A police toy robot wears a raised collar fin behind its neck, purely for its look; it should rise at least 10 mm above the head's underside. Measured from the neck's axis at that underside, the robot's ABS back offers two round bosses, 5.5 mm across, 2.6 mm either side of centre and 8.4 mm down. They end 35.4 mm behind the axis, and their 3.1 mm holes run forward to 29 mm. The back's surface lies about 31 mm behind the axis at 13.5 mm down and curves away forward above that. The head turns 30° each way and sweeps a 28 mm radius up to 15 mm above its underside, and nearly 32 mm higher up. Children will grip the fin in dry indoor play, and 100,000 are needed a year.

The fin must sit firmly on two close bosses and stay clear of the head. I mould it in ABS, which cements well to the ABS back. Its front edge lies 31.7 mm behind the neck axis, so the turning head passes with more than 3 mm to spare.

A stem 15.6 mm wide covers the bosses. Above it the fin spreads to about 43 mm and rises 15 mm over the head's underside. A solid fin 5.5 mm thick would sink as it cools, so it is a hollow shell with 1.8 mm walls, open to the front.

The bosses reach into the hollow and carry its floor. Two 3 mm pegs enter their holes and end 0.7 mm short of the bottom, so the floor seats first. The pegs taper and the sides lean 2° for the tool. Rounded corners and a 2.4 mm radius on the rear edge suit a child's hand. Fingers also curl round the open front rim, where square edges would press into them, so both its edges have a 0.5 mm radius. That leaves nearly 0.9 mm of the wall flat between them, and the tool parts 0.5 mm behind the rim, where the outer radius ends.

The part in FreeCAD (millimetres):

```python
"""Back fin. The neck's axis is at x = y = 0 and +y points to the rear; z counts from the robot's waist, so the head's underside is at z = 91."""

import math
import FreeCAD as App
import Part
from FreeCAD import Vector

LEAN = 2
PEG_D = 3
FIN, FIN_Y, FIN_DEEP, FIN_WALL = ((7.8, 77.5, 3), (7.8, 85.5, 1.5), (22.7, 85.5, 3), (15.5, 106, 5)), 31.7, 5.5, 1.8  # right half
FIN_PEGS = ((-2.6, 82.6), (2.6, 82.6))


def tan(angle):
    return math.tan(math.radians(angle))


def flipped(corners):
    return tuple((-c[0], *c[1:]) for c in reversed(corners))


def both(corners):
    """A whole outline from its right half."""
    return (*corners, *flipped(corners))


def outline(corners, y, grow=0):
    """A closed outline at y through corners (x, z, radius), counter-clockwise, grown outward."""
    spots = [Vector(c[0], c[1], 0) for c in corners]
    ends = []
    for k, corner in enumerate(corners):
        a = (spots[k] - spots[k - 1]).normalize()
        b = (spots[(k + 1) % len(spots)] - spots[k]).normalize()
        turn = math.atan2(a.cross(b).z, a.dot(b))
        tip = spots[k] + Vector(a.y + b.y, -a.x - b.x, 0) * (grow / (1 + a.dot(b)))
        radius = corner[2] + math.copysign(1, turn) * grow
        leg = radius * math.tan(abs(turn) / 2)
        middle = tip + (b - a).normalize() * (radius * (1 / math.cos(turn / 2) - 1))
        ends.append([Vector(p.x, y, p.y) for p in (tip - a * leg, middle, tip + b * leg)])
    edges = []
    for here, there in zip(ends, ends[1:] + ends[:1]):
        edges.append(Part.Arc(*here).toShape())
        edges.append(Part.LineSegment(here[-1], there[0]).toShape())
    return Part.Wire(edges)


def edges_at(shape, y):
    return [e for e in shape.Edges if abs(e.CenterOfMass.y - y) < 1e-3]


def peg(spot, d, y0, y1, draft):
    """A drafted cylinder: d across at y0, growing by the draft on its way to y1."""
    long = abs(y1 - y0)
    return Part.makeCone(d / 2, d / 2 + long * tan(draft), long, Vector(spot[0], y0, spot[1]), Vector(0, y1 - y0, 0))


def fin_bulk(wall=0):
    front = FIN_Y - wall
    back = front + FIN_DEEP
    bulk = Part.makeLoft([
        outline(both(FIN), front, -wall),
        outline(both(FIN), back, -wall - FIN_DEEP * tan(LEAN)),
    ], True, True)
    return bulk.makeFillet(2.4 - wall, edges_at(bulk, back))


fin = fin_bulk().cut(fin_bulk(FIN_WALL))
fin = fin.makeFillet(0.5, edges_at(fin, FIN_Y))  # both edges of the open rim, which fingers curl round
fin = fin.fuse([peg(s, PEG_D, FIN_Y + FIN_DEEP - 0.5, FIN_Y - 2, draft=-0.55) for s in FIN_PEGS])

result = fin.removeSplitter()
Part.show(result)
```
